Each lift-chain pulley of a stacker hangs between two identical plates, and I need those plates: 1,200 a year.

Take the pulley's axis as datum. A fixed 35 mm pin runs through both plates. They stand 32 mm apart, and a circlip at each end of the pin allows 12.5 mm for each plate's thickness. Above is the flat underside of a steel cross tie, 105 mm over the axis. The tie's front flange hangs down to 75 mm over the axis, and its inner face is 30.5 mm ahead of it.

The chain pulls each plate straight down with 7.5 kN at full load, and 10 kN when the hydraulic relief valve opens. The pin must not turn in the plates, or it will wear them. Expect some misalignment once the tie has been welded up.

The load is a straight pull from a pin to a flat face, so a flat plate welded to the tie is enough. I cut it by laser from 12 mm S355.

It is 58 mm wide, which leaves 1.5 mm to the tie's flange, and its lower end is a half circle round the pin. The hole is 35.6 mm: the 0.6 mm of play lets a straight pin through two plates that welding has moved a little.

That play would also let the pin creep round, so an M6 set screw comes in from one edge, level with the axis. It passes through the weakest section. Each side of the pin's hole carries half the load, and the screw's side is the weaker: 11.2 x 12 mm less the screw's hole leaves 67 mm2, so 5 kN gives a mean of 74 MPa. Even with a threefold peak at the hole's edge, about 220 MPa, this stays under the yield point of 355 MPa.

The model, in build123d:

```python
"""Pulley hanger."""

from build123d import *

RIGHT = (1, 0, 0)
LOW = (Align.CENTER, Align.CENTER, Align.MIN)
MAST_TOP = 1545
CHANNEL_T = 12
PULLEY_Z = 1428
HANGER_T = 12
HANGER_W = 58
PIN_D = 35
PIN_PLAY = 0.6
PLUNGER_TOP = MAST_TOP - CHANNEL_T


def seat(point, way, x_dir=None):
    """A place at the point whose z runs the given way."""
    return Plane(point, x_dir=x_dir, z_dir=way).location


def circles(diameter, places):
    """Round holes in the open sketch."""
    with Locations(*places):
        Circle(diameter / 2, mode=Mode.SUBTRACT)


def window(x0, x1, y0, y1, radius=0, mode=Mode.ADD):
    """A rectangle in the open sketch, by its edges."""
    with Locations(((x0 + x1) / 2, (y0 + y1) / 2)):
        RectangleRounded(abs(x1 - x0), abs(y1 - y0), radius, mode=mode) if radius else Rectangle(abs(x1 - x0), abs(y1 - y0), mode=mode)


def boss(diameter, start, way, length, mode=Mode.ADD):
    """A round boss on the open part."""
    with Locations(seat(start, way)):
        Cylinder(diameter / 2, length, align=LOW, mode=mode)


def bore(diameter, start, way, depth):
    boss(diameter, start, way, depth, Mode.SUBTRACT)


with BuildPart() as hanger:
    with BuildSketch():
        Circle(HANGER_W / 2)
        window(-HANGER_W / 2, HANGER_W / 2, 0, PLUNGER_TOP - PULLEY_Z)
        circles(PIN_D + PIN_PLAY, [(0, 0)])
    extrude(amount=HANGER_T / 2, both=True)
    bore(6, (0, 0, 0), RIGHT, HANGER_W)  # its set screw keeps the pin from turning

result = hanger.part
```
